Keep the motor in its leg: thrust pulls it upward, and so does anyone who takes a propeller off. The craft is a 29 g indoor quadcopter with four such motors.

Datum: top of the motor's cup, on the motor's axis; mm.
- Can: 6.0 across, top at z 2.5; a 1.6 bush rises to z 2.7. The can needs cooling air.
- Propeller hub: 2.4 across, underside at z 3.1, turning at up to 37,000 rpm. Blades stay above z 4.9.
- Fixing points: two bosses level with the cup's top, 5 either side of the axis, with 0.95 pilots for 1.2 x 4 thread-forming screws, heads 2 across.
- Loads: 0.11 N of thrust; 1.9 N in a crash.

Quantity: 800,000 a year.

The loads are small, so what matters is fitting under a spinning hub and leaving the can open to air. I make a bridge only 2.6 mm wide instead of a closed hood; most of the can's side above the cup stays bare.

On top is a disc 6.6 mm across and 0.8 mm thick, which bears on the can's rim. Its upper face comes to z 3.3, above the hub's underside, so it has a 3.4 mm hole that clears the hub by 0.5 mm all round. The blades pass well above.

The bridge's inside is slightly conical, 6.2 mm at the foot and 6.06 mm at the top, so it drops over the can and centres on it.

Two ears, 1.3 mm thick, reach the bosses. A 4 mm screw then has 2.7 mm of thread in the boss. Moulded PP is light and gives under a knock without cracking; the mould parts under the ears and needs no slides.

The part in build123d (millimetres):

```python
"""Motor cap. A bridge over the can; z = 0 is the top of the cup."""

from build123d import *

MOTOR_D, MOTOR_L, MOTOR_Z = 6, 15, 2
CAP_R, CAP_T, CAP_HOLE, CAP_LEG_W, CAP_LEG_R = 3.3, 0.8, 3.4, 2.6, 3.9
CAP_SCREW_R, EAR_T = 5, 1.3
CLOSE_D = 1.3
CUP_Z = 14.5
UP = (Align.CENTER, Align.CENTER, Align.MIN)


def profile(corners, plane=Plane.XZ):
    """A polygon; a third number rounds that corner."""
    with BuildSketch(plane) as sketch:
        Polygon(*[c[:2] for c in corners], align=None)
        for c in corners:
            if len(c) > 2:
                fillet(sketch.vertices().sort_by_distance((c[0], c[1], 0))[0], c[2])
    face = sketch.sketch_local.face()
    return plane * (face if face.normal_at().Z > 0 else -face)


can = MOTOR_Z + MOTOR_L - CUP_Z
with BuildPart() as part:
    revolve(profile([(0, 0), (CAP_LEG_R, 0), (CAP_LEG_R - 0.1, can + CAP_T, 0.6), (0, can + CAP_T)]), Axis.Z)
    Box(2 * CAP_LEG_R + 1, CAP_LEG_W, 2 * (can + CAP_T), mode=Mode.INTERSECT)
    revolve(profile([(0, can), (CAP_R, can), (CAP_R, can + CAP_T, 0.3), (0, can + CAP_T)]), Axis.Z)
    with BuildSketch():
        SlotCenterToCenter(2 * CAP_SCREW_R, CAP_LEG_W)
        with Locations((CAP_SCREW_R, 0), (-CAP_SCREW_R, 0)):
            Circle(CLOSE_D / 2, mode=Mode.SUBTRACT)
    extrude(amount=EAR_T)
    Cone(MOTOR_D / 2 + 0.1, MOTOR_D / 2 + 0.03, can, align=UP, mode=Mode.SUBTRACT)
    Cylinder(CAP_HOLE / 2, can + CAP_T, align=UP, mode=Mode.SUBTRACT)

result = part.part
```
